Datum: the stator's rear face and the shaft axis, y up, depths rearward.

- Job: close the motor's rear, carry the rear bearing and locate the encoder.
- Stator: 86 mm square, corners scooped out to pass the M6 mounting bolts at (±34.8, ±34.8), bore 54 mm; rotor ends 3 mm inside it. Coil ends and their board reach 10.3 mm; the board's 14.5 mm tongue leaves at the top.
- Four M4 screws arrive 9 mm deep at (-24, 38.5) and each 90° on.
- Bearing 35 × 11 mm from 2 to 13 mm, sliding, then 0.7 mm for a wave washer. Shaft behind it: 10 mm.
- Encoder board: front at 20.5 mm, 1.6 mm thick, with a 14.1 mm slot open upward; M3 screws at (±15.9, -15.9).
- Encoder cover: seat at 18 mm, an octagon 58 mm across flats inside; M3 screws in 9 mm posts at (±22.5, 0).
- Cable hood on top: M3 screws at x ±12.2, depth 7.2 mm.
- One M4 earth screw.
- Loads: 71 N radial, 60 N axial. 10,000 a year.

Two things must be true to the shaft here, the bearing and the encoder board, so both get turned features. The rest is an A380 die casting with draft and 0.5 mm of stock where it is cut, but 0.26 mm a side at the mouth of the bearing seat.

Inside, the seat is 35.02 mm and ends at 13.7 mm, leaving the washer its 0.7 mm. A 53.98 mm spigot enters the stator by 2 mm, 1 mm short of the rotor.

Outside, a 14 mm collar round the 11 mm shaft hole fits the board's slot, so the board slides up from below and stops on centre. Two screw bosses and a third rest are faced to 20.5 mm. A low cast rim locates the cover.

The tie screws get M4 threads 12.5 mm deep. Their 9 mm of engagement is 2.25 diameters, enough for aluminium without inserts. An 18 mm notch lets the coil board's tongue out, and a spare corner lobe takes the earth screw.

The model, in CadQuery:

```python
"""Rear bell. z runs rearward along the shaft from the motor's flange face, y is up; the stator's rear face, the brief's datum, is at z = 95."""

import math
import cadquery as cq

LEAD_IN = 0.5
BOARD_T = 1.6
M3, M4, M4_CORE = 3, 4, 3.3
STOCK = 0.5  # on the faces of a casting that are machined
CAST_DRAFT = 1.5
CORE_DRAFT = 3
FRAME = 86
BOLT_PITCH = 69.6
LOBE_R, SCOOP_R = 4.5, 3  # the scoops leave 6.2 round each bolt hole: an M6 head ISO 4762 with its washer
TIE_X = 24
TIE_Y = 38.5
TIES = [(-TIE_X, TIE_Y), (-TIE_Y, -TIE_X), (TIE_X, -TIE_Y), (TIE_Y, TIE_X)]
SPARE_LOBES = [(-x, y) for x, y in TIES]
TIE_THREAD = 12.5
SHEET_T, STATOR_SHEETS = 0.5, 156  # the stack is gauged under load and brought within 0.25 of its height by a sheet more or less
STACK_Z, STACK_L, REAR_BELL_L = 17, STATOR_SHEETS * SHEET_T, 18
STACK_END = STACK_Z + STACK_L
REAR_Z = STACK_END + REAR_BELL_L
POLES = 8
BORE_D = 54
HALF_POLE = 180 / POLES
CORES = 6
CORE_SHEETS = 22
MAGNET_T = 2
CORE_L = CORE_SHEETS * SHEET_T
ROTOR_L = CORES * CORE_L + CORES // 2 * MAGNET_T  # the pack is gauged as it grows, and cores with a sheet more or less keep the whole within 0.25
ROTOR_Z = STACK_Z + (STACK_L - ROTOR_L) / 2
BEARING_D = 35
BEARING_W = 11
BEARING_PLAY = 0.02
SEAT_SPARE = 5  # bare seat behind the pack: the rear bearing stops on the shaft, whatever the pack's length
END_FLOAT = 0.3  # a push over 60 N lays the wave washer flat, and the rear bearing's outer ring takes it
WASHER_T = 0.4
WASHER_H = WASHER_T + END_FLOAT
SEAT_END = ROTOR_Z + ROTOR_L + SEAT_SPARE
WASHER_Z = SEAT_END + BEARING_W
REAR_SEAT_Z = WASHER_Z + WASHER_H
SPIGOT_H, SPIGOT_CHAMFER, SPIGOT_PLAY = 2, 0.3, 0.02  # each spigot stays 1 clear of the rotor
ROOM_W, ROOM_DIAGONAL, ROOM_D = 38.5, 40, 83
LIGHTENING_D, CORED_UNDER, PILOT_CORE_H = 4.5, 0.4, 7  # cored holes in the lobes, and how far a pilot stays under its drill
REAR_FLOOR = REAR_Z - 3
HUB_POCKET_IN, HUB_POCKET_OUT, HUB_RIB, HUB_RIBS = 20, 25, 5, 8
REAR_HOLE_D = 11
RELIEF_D = 28
RELIEF_H = 0.5
NOTCH_W, NOTCH_L = 18, 11  # way out for the coil board's tongue, 1.5 mm or more from the board's tracks
MOTOR_EARTH = SPARE_LOBES[1]  # earth screw in the rear face
ENCODER_SCREW_R, ENCODER_THREAD, ENCODER_BOSS_D, ENCODER_BOSS_H = 22.5, 6, 6, 2.5
COVER_SCREWS = [(ENCODER_SCREW_R, 0), (-ENCODER_SCREW_R, 0)]
ENCODER_SCREWS = [(s * ENCODER_SCREW_R / math.sqrt(2), -ENCODER_SCREW_R / math.sqrt(2)) for s in (1, -1)]
ENCODER_REST = (13, 18.5)  # bears the board when its lead is plugged in
REGISTER_W, REGISTER_H = 2, 1.2
COLLAR_D = 14
COLLAR_H = ENCODER_BOSS_H + BOARD_T
COLLAR_CHAMFER = 0.3
HOOD_JAW = 3  # the hood's front wall laps the stator by this much
HOOD_SCREW_X = 12.2
HOOD_SCREW_Z = 10.2
COVER_W = 62
COVER_WALL = 2
COVER_R = 3
ENCODER_BOARD_Z = REAR_Z + ENCODER_BOSS_H
POST_NOTCH_D = 11
SEAM = 0.2
WALL = 2
EARTH_THREAD = 9.5


def tan(degrees):
    return math.tan(math.radians(degrees))


def turned(point, degrees):
    x, y = point
    c, s = math.cos(math.radians(degrees)), math.sin(math.radians(degrees))
    return x * c - y * s, x * s + y * c


def at_z(z):
    return cq.Workplane("XY", origin=(0, 0, z))


def discs(z, points, d):
    return at_z(z).pushPoints(points).circle(d / 2)


def revolved(points):
    """A solid of revolution about z, from (radius, z) corners."""
    return cq.Workplane("XZ").polyline(points).close().revolve(360, (0, 0, 0), (0, 1, 0))


def octagon(apothem, radius):
    return cq.Sketch().regularPolygon(apothem / math.cos(math.radians(HALF_POLE)), POLES, HALF_POLE).vertices().fillet(radius)


def body_outline():
    """The motor's section: a square whose corners are scooped out for the mounting bolts."""
    lobe = TIE_X + LOBE_R
    waist = FRAME / math.sqrt(2) - lobe  # the yoke is as thick at the scoops as at the sides
    corner = [(FRAME / 2, lobe), (waist, lobe), (lobe, waist), (lobe, FRAME / 2)]
    points = [turned(at, turn) for turn in range(0, 360, 90) for at in corner]
    half = BOLT_PITCH / 2
    scoops = cq.selectors.BoxSelector((-half, -half, -1), (half, half, 1))
    return (
        cq.Sketch()
        .polygon([*points, points[0]])
        .vertices(-scoops)
        .fillet(LOBE_R)
        .reset()
        .vertices(scoops)
        .fillet(SCOOP_R)
    )


def hub_pockets():
    return (
        cq.Sketch()
        .circle(HUB_POCKET_OUT)
        .circle(HUB_POCKET_IN, mode="s")
        .parray(HUB_POCKET_OUT, 0, 360, HUB_RIBS)
        .rect(HUB_POCKET_OUT, HUB_RIB, mode="s")
        .reset()
        .vertices()
        .fillet(1.8)
    )


def room_outline():
    return (
        cq.Sketch()
        .circle(ROOM_D / 2)
        .rect(2 * ROOM_W, 2 * ROOM_W, mode="i")
        .rect(2 * ROOM_DIAGONAL, 2 * ROOM_DIAGONAL, angle=45, mode="i")
    )


def bell_room():
    """What the die's core leaves hollow in a bell: the room of the coil ends, and the seat and pockets of the bearing hub."""
    mouth, hub_top = STACK_END - STOCK, STACK_END - (SPIGOT_H + STOCK)
    hub_r, hub_h, seat_h = BORE_D / 2 + STOCK, REAR_FLOOR - hub_top, REAR_SEAT_Z - hub_top - STOCK
    hub = revolved([(0, hub_top), (hub_r, hub_top), (hub_r + hub_h * tan(CORE_DRAFT - 1), REAR_FLOOR), (0, REAR_FLOOR)])
    return (
        at_z(mouth).placeSketch(room_outline()).extrude(REAR_FLOOR - mouth, taper=CORE_DRAFT)
        .union(at_z(mouth).placeSketch(room_outline()).extrude(-(SPIGOT_H + 1)))
        .cut(hub)
        .union(at_z(hub_top).placeSketch(hub_pockets()).extrude(hub_h, taper=CORE_DRAFT))
        .union(at_z(hub_top).circle((BEARING_D - STOCK) / 2).extrude(seat_h, taper=CORE_DRAFT - 1))
    )


def bell_cuts():
    """What the lathe takes off a bell's inner side: stator face, spigot, and the bearing seat with a relief for the inner ring."""
    spigot, seat = (BORE_D - SPIGOT_PLAY) / 2, (BEARING_D + BEARING_PLAY) / 2
    top, past = STACK_END - SPIGOT_H, STACK_END - (SPIGOT_H + 2 * STOCK)
    return revolved([
        (0, past), (FRAME, past), (FRAME, STACK_END), (spigot, STACK_END),
        (spigot, top + SPIGOT_CHAMFER), (spigot - SPIGOT_CHAMFER, top),
        (seat + LEAD_IN, top), (seat, top + LEAD_IN), (seat, REAR_SEAT_Z),
        (RELIEF_D / 2, REAR_SEAT_Z), (RELIEF_D / 2, REAR_SEAT_Z + RELIEF_H), (0, REAR_SEAT_Z + RELIEF_H),
    ])


HOOD_SCREWS = [(s * HOOD_SCREW_X, HOOD_SCREW_Z) for s in (1, -1)]


def rear_bell_casting():
    inside = COVER_W / 2 - COVER_WALL - SEAM
    mouth = STACK_END - STOCK
    bell = (
        at_z(mouth).placeSketch(body_outline()).extrude(REAR_BELL_L + STOCK, taper=CAST_DRAFT)
        .union(at_z(STACK_END).circle(ROOM_W - 1).extrude(-(SPIGOT_H + STOCK)))
        .cut(bell_room())
    )
    notch = (
        at_z(mouth)
        .moveTo(0, (ROOM_W + FRAME / 2) / 2)
        .rect(NOTCH_W, FRAME / 2 - ROOM_W + 6)
        .extrude(NOTCH_L + STOCK, taper=CORE_DRAFT)
    )
    bell = bell.cut(notch)
    bell = bell.cut(discs(mouth, [at for at in SPARE_LOBES if at != MOTOR_EARTH], LIGHTENING_D - 1).extrude(TIE_THREAD + 1, taper=CAST_DRAFT))
    for z, way in ((mouth, 1), (REAR_Z, -1)):
        bell = bell.cut(discs(z, TIES, M4_CORE - CORED_UNDER).extrude(way * PILOT_CORE_H, taper=CAST_DRAFT))
    # register for the encoder cover
    register = (
        at_z(REAR_Z).placeSketch(octagon(inside, COVER_R)).extrude(REGISTER_H)
        .cut(at_z(REAR_Z).placeSketch(octagon(inside - REGISTER_W, COVER_R)).extrude(REGISTER_H))
        .cut(discs(REAR_Z, COVER_SCREWS, POST_NOTCH_D + 2).extrude(REGISTER_H))
    )
    return (
        bell.union(register)
        .union(discs(REAR_Z, [*ENCODER_SCREWS, ENCODER_REST], ENCODER_BOSS_D).extrude(ENCODER_BOSS_H + STOCK, taper=CORE_DRAFT))
        .union(at_z(REAR_Z).circle((COLLAR_D + 3 * STOCK) / 2).extrude(COLLAR_H + STOCK, taper=CORE_DRAFT))
        .cut(at_z(REAR_SEAT_Z - STOCK).circle((REAR_HOLE_D - 2 * STOCK) / 2).extrude(REAR_Z + WALL - REAR_SEAT_Z + STOCK, taper=CORE_DRAFT))
    )


def tapped(d, pitch, thread, drilled):
    """A blind tapped hole along +z from its mouth."""
    core = (d - pitch) / 2
    return revolved([(0, 0), (d / 2, 0), (d / 2, thread), (core, thread), (core, drilled), (0, drilled + core / tan(59))])


collar, top, c = COLLAR_D / 2, REAR_Z + COLLAR_H, COLLAR_CHAMFER
bell = (
    rear_bell_casting()
    .cut(bell_cuts())
    .cut(revolved([(0, top), (collar - c, top), (collar, top - c), (collar, ENCODER_BOARD_Z), (FRAME, ENCODER_BOARD_Z), (FRAME, top + 1), (0, top + 1)]))
    .cut(at_z(REAR_SEAT_Z).circle(REAR_HOLE_D / 2).extrude(top + 1 - REAR_SEAT_Z))
    .cut(discs(STACK_END, TIES, M4_CORE).extrude(REAR_BELL_L))
    .cut(discs(STACK_END, TIES, M4).extrude(TIE_THREAD))
)

screw_hole = tapped(M3, 0.5, ENCODER_THREAD, ENCODER_THREAD + 1.5).rotate((0, 0, 0), (1, 0, 0), 180)
for at in [*[(x, y, REAR_Z) for x, y in COVER_SCREWS], *[(x, y, ENCODER_BOARD_Z) for x, y in ENCODER_SCREWS]]:
    bell = bell.cut(screw_hole.translate(at))
earth_hole = tapped(M4, 0.7, EARTH_THREAD, EARTH_THREAD + 1.5).rotate((0, 0, 0), (1, 0, 0), 180)
bell = bell.cut(earth_hole.translate((*MOTOR_EARTH, REAR_Z)))

hood_holes = (
    cq.Workplane("XZ", origin=(0, 1, -HOOD_JAW))
    .pushPoints(HOOD_SCREWS)
    .circle(M3 / 2)
    .extrude(FRAME / 2 - ROOM_W + 4)
    .rotate((0, 0, 0), (1, 0, 0), CAST_DRAFT)
    .translate((0, FRAME / 2 - STOCK * tan(CAST_DRAFT), STACK_END))  # the hood lies on the bell's drafted top
)
result = bell.cut(hood_holes)
```
